Inside each track loop of a crawler, this piece carries the outer side plate from the frame rail and catches the track's upper run when it hangs slack. With x forward from the middle of the side plate, y outward from the centre line and z up from the floor, it spans from the rail's outer face at y = 136 to the side plate at y = 256, whose M12 bolts lie at x = −90, 0 and 90, z = 162; rollers reach up to z = 122, the rear face of the frame's cross plate lies at x = 123 out to y = 146, the taut track's guide horns pass at z = 188 or more, and the wheels' rims reach to x = 134 and −137. Slings on the side plate pull up with 1,600 N at y = 259, and 200 are needed yearly for use in silt.

The bolts enter the outer edge, so the plate must be thicker than their thread: 19.05 mm leaves 3.5 mm of steel above and below M12. The holes are tapped 24 mm deep.

The sling load acts 123 mm outside the rail and gives 197 N m. If only the two tenons carried it, 80 mm wide together, they would see 41 MPa, so S235 will do. The tenons, 40 mm each, locate the deck in the rail for welding.

It is 246 mm long, which brings its front end up to the cross plate and leaves 11 mm to the front wheel and 14 mm to the rear one at its foremost. Its top lies at z = 171.5, well below the taut track. When the run sags, its horns land on the deck, so a 4 mm ramp is milled across each end for them to ride up instead of catching the edge. The rest is laser-cut.

CAD program (OpenSCAD, mm):

```openscad
// Deck. x as in the brief; y = 0 on the rail's outer face, z = 0 on the deck's underside, 152.5 above the floor.

$fn = 96;
eps = 0.01;

PLATE_10 = 9.53;
PLATE_19 = 19.05;
PITCH = 1.75;  // M12
TAP_DRILL = 10.2;
SIDE_Y = 256;
SIDE_BOLT_PITCH = 90;
DECK_BOLTS = [for (k = [-1:1]) k * SIDE_BOLT_PITCH];
RAIL_Y = 136;  // outer face
CROSS_X = 123;
DECK_TAP_DEPTH = 24;
DECK_R = 12;
DECK_RAMP = 4;
DECK_TENONS = [[-80, -40], [40, 80]];

width = SIDE_Y - RAIL_Y;
t = PLATE_19;
ramp = DECK_RAMP;

// The room of a blind tapped hole, from z = 0 downward.
module tapped(d, depth, core, pitch) {
    drilled_depth = depth + 3 * pitch;
    rotate_extrude()
        polygon([
            [0, eps], [d / 2, eps], [d / 2, -depth], [core / 2, -depth],
            [core / 2, -drilled_depth], [0, -drilled_depth - core / 2 / tan(59)]
        ]);
}

module deck_sketch() {
    hull() {
        translate([-CROSS_X, 0])
            square([2 * CROSS_X, width - DECK_R]);
        for (side = [-1, 1])
            translate([side * (CROSS_X - DECK_R), width - DECK_R])
                circle(DECK_R);
    }
    for (x = DECK_TENONS)
        translate([x[0], -PLATE_10])
            square([x[1] - x[0], PLATE_10 + eps]);
}

module deck() {
    difference() {
        intersection() {
            linear_extrude(t)
                deck_sketch();
            // the horns of a slack top run ride up these ramps and slide on the deck
            rotate([90, 0, 0])
                linear_extrude(2 * width + 2, center = true)
                    polygon([
                        [CROSS_X, 0], [CROSS_X, t - ramp], [CROSS_X - ramp, t],
                        [-CROSS_X + ramp, t], [-CROSS_X, t - ramp], [-CROSS_X, 0]
                    ]);
        }
        for (x = DECK_BOLTS)
            translate([x, width, t / 2])
                rotate([-90, 0, 0])
                    tapped(12, DECK_TAP_DEPTH, TAP_DRILL, PITCH);
    }
}

deck();
```
